When a robot's elbow overruns its range, a pin on the upper arm runs into a stop on the elbow housing. The stop may be destroyed, but the castings may not.

- Energy to absorb: 100 J, in one blow nearly along the stop's axis. The pin swings on an arc about the elbow: it meets the stop 2 mm beside the axis, at up to 13° to it, and is in line with it 18 mm further on.
- Force on the castings: 10 kN at most.
- Foot: an M6 socket screw, head 10 mm across and 6 mm high, stands on a 12 mm washer against a rib. The stop sits on that washer.
- Striking pin: it carries an 18 mm polyurethane sleeve and meets the stop 42 mm above the washer.
- Free space from the axis to the housing: 9.5 mm.
- A fitter replaces it with hand tools, so it should cost very little.
- Each robot has two: 1,000 a year, and spares.

A thin tube that folds up end-on gives a nearly constant force over a long stroke, and it is a cheap turned piece. I choose S235 for it, because the steel has to fold without cracking.

The bore is 10.1 mm, so that the tube slips over the screw's head and can be glued there. The head must be a plain one, because a knurled one may measure 10.22 mm. With 12 mm outside, the wall is 0.95 mm and its section 33 mm². At about 225 MPa it folds at 7.4 kN on average, below the 10 kN limit. The first fold of a plain tube would ask for more, because the straight wall has to yield first: at 235 MPa, the least for S235, that takes 7.8 kN, and the speed of a blow can raise it by half, to 11.6 kN, which is 1.6 kN over the limit. So the tube has a groove round the outside, 2 mm wide and 0.4 mm deep, with its middle 3 mm below the cap. That leaves 18 mm², which yields at about 6.5 kN in the same blow and starts the fold; it costs less than 15 J. I take annealed bar, because cold-drawn bar is harder. Over 21 mm, 7.4 kN takes 155 J; with the groove at least 140 J remain, 40% more than the blow. These are estimates, and a drop test has to confirm them.

The bore is 36 mm deep. Above the screw's head 30 mm remain, enough for 21 mm of folding and the crumpled wall. The end is closed by a 2 mm cap with a solid nose, 9 mm across and 4 mm long, which keeps the sleeve's push near the tube's axis.

The part in build123d (millimetres):

```python
"""J3 stop tube, turned from annealed S235 bar."""

import math
from build123d import *

LEAD = 0.5
J3_TUBE = 12
TUBE_BORE = 10.1
TUBE_LENGTH = 42
TUBE_CAP = 2
TUBE_NOSE = (9, 4)
TUBE_GROOVE = (2, 0.4, 3)  # wide, deep, from the cap to its middle: starts the first fold
WAYS = {"+X": (1, 0, 0), "-X": (-1, 0, 0), "+Y": (0, 1, 0), "-Y": (0, -1, 0), "+Z": (0, 0, 1), "-Z": (0, 0, -1)}


def facing(way, level, at=(0, 0)):
    """The plane that looks along way at that level; at gives the two other coordinates, in the order x, y, z."""
    k = "XYZ".index(way[1])
    return Plane((*at[:k], level, *at[k:]), x_dir=(0, 1, 0) if way[1] == "X" else (1, 0, 0), z_dir=WAYS[way])


def sides(corners):
    """Lines (start, end, None) and arcs (start, end, middle) round a polygon whose corners are (u, v) or (u, v, radius)."""
    ends = []
    for k, corner in enumerate(corners):
        here, radius = complex(*corner[:2]), corner[2] if len(corner) > 2 else 0
        a, b = (complex(*corners[n % len(corners)][:2]) - here for n in (k - 1, k + 1))
        a, b = a / abs(a), b / abs(b)
        half = math.acos(max(-1, min(1, (a * b.conjugate()).real))) / 2
        run = radius / math.tan(half)
        ends.append((here + a * run, here + b * run, here + (a + b) / abs(a + b) * radius * (1 / math.sin(half) - 1) if radius else None))
    found = []
    for (start, end, middle), following in zip(ends, ends[1:] + ends[:1]):
        found += [(start, end, middle)] * (middle is not None) + [(end, following[0], None)] * (abs(following[0] - end) > 1e-6)
    return [tuple(p if p is None else (p.real, p.imag) for p in side) for side in found]


def outline(way, level, corners):
    """A sketch of that polygon on a plane that looks along way."""
    plane = facing(way, level)
    local = lambda point: tuple(plane.to_local_coords(facing(way, level, point).origin))[:2]
    with BuildSketch(plane) as sketch:
        with BuildLine():
            for start, end, middle in sides(corners):
                ThreePointArc(local(start), local(middle), local(end)) if middle else Line(local(start), local(end))
        make_face()
    return sketch.sketch


def section(points):
    """The half section (radius, z) of a piece that is turned about Z."""
    return outline("-Y", 0, points)


def chamfered(points):
    """Points (radius, z) of a half section whose corners may be (radius, z, chamfer)."""
    found = []
    for k, point in enumerate(points):
        here = complex(*point[:2])
        ways = [complex(*points[n % len(points)][:2]) - here for n in (k - 1, k + 1)]
        found += [here + way / abs(way) * point[2] for way in ways] if len(point) > 2 else [here]
    return [(round(p.real, 3), round(p.imag, 3)) for p in found]


def tube_section(d):
    hollow = TUBE_LENGTH - TUBE_NOSE[1] - TUBE_CAP
    wide, deep, below = TUBE_GROOVE
    floor, start, end = d / 2 - deep, hollow - below - wide / 2, hollow - below + wide / 2
    return chamfered([(0, hollow), (TUBE_BORE / 2, hollow), (TUBE_BORE / 2, 0), (d / 2, 0), (d / 2, start), (floor, start), (floor, end), (d / 2, end), (d / 2, hollow + TUBE_CAP, LEAD), (TUBE_NOSE[0] / 2, hollow + TUBE_CAP), (TUBE_NOSE[0] / 2, TUBE_LENGTH, LEAD), (0, TUBE_LENGTH)])


d = J3_TUBE

with BuildPart() as tube:
    revolve(section(tube_section(d)), Axis.Z)

result = tube.part
```
